A drone's flight controller board needs a lid that keeps off fingers and grass yet leaves its plugs within reach. Taking the centre of the box's underside as datum, x right and y forward, the board is 26 × 36 mm and lies from 3.9 to 4.9 mm on a tray 27.3 × 37.3 mm; two 1.7 mm screws come up through both at (9.6, 8.2) and (2.8, −14.6) and end at 8.4 mm, the last 1.4 mm being their point. Four plugs, 7.6 mm wide and up to 3 mm above the board, enter from the left at y = ±4.4 and ±13.2 mm; two plugs, 5 mm wide, enter from the front at x = 2.75 and 9.6 mm; and a USB plug enters there below the board at x = −8.3 mm. Under the left and the front plugs, but not the USB plug, the tray has sills that reach out to the box's faces and close the lid's openings up to 3.7 mm: 34.8 mm long on the left, centred on y = 0, and 12.25 mm in front, centred on x = 6.175 mm. The middle 20 mm of the left sill is only 1.2 mm high, for two lamps and a sounder. The yearly number is 20,000.

All the openings run down to the rim, so the mould's core forms them in a straight pull, without slides. That and the small load make ABS with 1.2 mm walls enough. The lid is 30 × 40 mm and 9.6 mm high; its inside, 27.6 × 37.6 mm at the rim, slips over the tray with 0.15 mm a side.

The left opening is 35.4 mm long and the front one 12.85 mm, both up to 8.1 mm, which clears the plugs by 0.2 mm. The USB notch is 8.8 mm wide and stops at 4.4 mm, as its plug lies under the board.

Two 4 mm bosses hang from the roof to the board's upper face and clamp it to the tray. Their 1.35 mm holes let the screws cut their own full thread over 2.1 mm, which is the 3.5 mm that they reach in less their 1.4 mm point, and end 0.9 mm short of the outside.

CAD program (CadQuery, mm):

```python
"""Controller cover."""

import cadquery as cq

DRAFT = 1
CASE_W = 30
CASE_L = 40
CASE_H = 9.6
CASE_WALL = 1.2
FC_T = 1
FC_Z = 3.9
FC_SCREWS = [(9.6, 8.2), (2.8, -14.6)]
CASE_PILOT = 1.35
SERVO_YS = (13.2, 4.4, -4.4, -13.2)
PORT_XS = (2.75, 9.6)  # JST SH sockets for supply and receiver
USB_X = -8.3
USB_W = 8.8


def case_ports(play):
    """The openings for the servo plugs on the left and the small sockets in front, in plan."""
    return (
        cq.Workplane("XY")
        .moveTo(-CASE_W / 2, 0)
        .rect(4, 2 * SERVO_YS[0] + 9 - 2 * play)
        .moveTo(sum(PORT_XS) / 2, CASE_L / 2)
        .rect(PORT_XS[1] - PORT_XS[0] + 6 - 2 * play, 4)
    )


def cover_notches():
    """The ports and the lower notch for the USB plug, all open to the cover's rim."""
    usb = (
        cq.Workplane("XY")
        .moveTo(USB_X, CASE_L / 2)
        .rect(USB_W, 4)
        .extrude(FC_Z + 0.5, taper=DRAFT)
    )
    return case_ports(0).extrude(CASE_H - CASE_WALL - 0.3, taper=DRAFT).union(usb)


ceiling, board_top = CASE_H - CASE_WALL, FC_Z + FC_T

outline = cq.Sketch().rect(CASE_W, CASE_L).vertices().fillet(1)
inside = (
    cq.Sketch()
    .rect(CASE_W - 2 * CASE_WALL, CASE_L - 2 * CASE_WALL)
    .vertices()
    .fillet(0.6)
)
cavity = cq.Workplane("XY").placeSketch(inside).extrude(ceiling, taper=DRAFT)

bosses = (
    cq.Workplane(cq.Plane((0, 0, ceiling), (1, 0, 0), (0, 0, -1)))
    .pushPoints([(x, -y) for x, y in FC_SCREWS])
    .circle(2)
    .extrude(ceiling - board_top, taper=DRAFT)
)
pilots = (
    cq.Workplane("XY", origin=(0, 0, board_top))
    .pushPoints(FC_SCREWS)
    .circle(CASE_PILOT / 2)
    .extrude(ceiling + 0.3 - board_top)
)

cover = (
    cq.Workplane("XY")
    .placeSketch(outline)
    .extrude(CASE_H, taper=DRAFT)
    .faces(">Z")
    .edges()
    .fillet(0.5)
    .cut(cavity)
    .cut(cover_notches())
    .union(bosses)
    .cut(pilots)
)

result = cover
```
